- Lifts a laser scanner through the roof of a cleaning robot and holds it level.
- Datum: top of a steel shelf, 4.76 mm thick, on the scanner's axis. The shelf has an 18 mm cable hole and two 5.5 mm holes, 18 mm to each side of the axis.
- Scanner: underside 43.5 mm above the datum, 103 mm across, 0.83 kg, two M5 threads 10 mm deep over the shelf's holes. Its cable leaves at the middle.
- M5 × 55 screws come from below.
- A soft sponge sleeve, bore just under 103 mm, seals the roof's 114 mm hole. It reaches from 8 mm below the scanner's underside to 8 mm above.
- Rain-like spray on the roof; vibration.
- 150 a year.

A tilted scanner misreads distance and height, so the two end faces must be parallel. Turning one solid piece of 6061-T6 gives that; separate pillars would each add an error.

The length is 43.5 mm. With the shelf, that leaves the 55 mm screws 6.7 mm in the scanner's threads, clear of their bottom.

The top 10 mm is a disc of 103 mm, the scanner's own diameter. The sponge sleeve grips 8 mm of it and carries on over the scanner without a step, so the seal is even. Below the disc the body narrows to 56 mm, which still leaves 7 mm outside the screw holes. An 18 mm bore takes the cable, and the two 5.5 mm holes run right through. The outer corners are chamfered by 0.5, so the sleeve slides on without tearing.

The part in FreeCAD (millimetres):

```python
"""Lidar riser."""

import FreeCAD as App
import Part
from FreeCAD import Vector

PLATE = 4.76
CLEAR = {3: 3.4, 4: 4.5, 5: 5.5, 6: 6.6, 8: 9}
LIDAR_Z = 1115
LIDAR_D = 103
LIDAR_WAY = 18
LIDAR_SCREWS = [(18, 0), (-18, 0)]
TUBE = 31.75
MAST_TOP = 1035
SHELF_Z = MAST_TOP + TUBE
RISER_HIGH = LIDAR_Z - SHELF_Z - PLATE


def half_section(corners):
    """A turned piece's section through (radius, z) or (radius, z, chamfer)."""
    points = []
    for before, here, after in zip([corners[-1], *corners], corners, [*corners[1:], corners[0]]):
        corner = Vector(here[0], 0, here[1])
        if len(here) == 3:
            for end in (before, after):
                along = Vector(end[0], 0, end[1]) - corner
                along.normalize()
                points.append(corner + along * here[2])
        else:
            points.append(corner)
    return Part.Face(Part.makePolygon([*points, points[0]]))


section = half_section([(LIDAR_WAY / 2, 0), (28, 0, 0.5), (28, RISER_HIGH - 10), (LIDAR_D / 2, RISER_HIGH - 10, 0.5), (LIDAR_D / 2, RISER_HIGH, 0.5), (LIDAR_WAY / 2, RISER_HIGH)])
riser = section.revolve(Vector(0, 0, 0), Vector(0, 0, 1), 360)
for x, y in LIDAR_SCREWS:
    riser = riser.cut(Part.makeCylinder(CLEAR[5] / 2, RISER_HIGH + 2, Vector(x, y, -1)))

result = riser
Part.show(result)
```
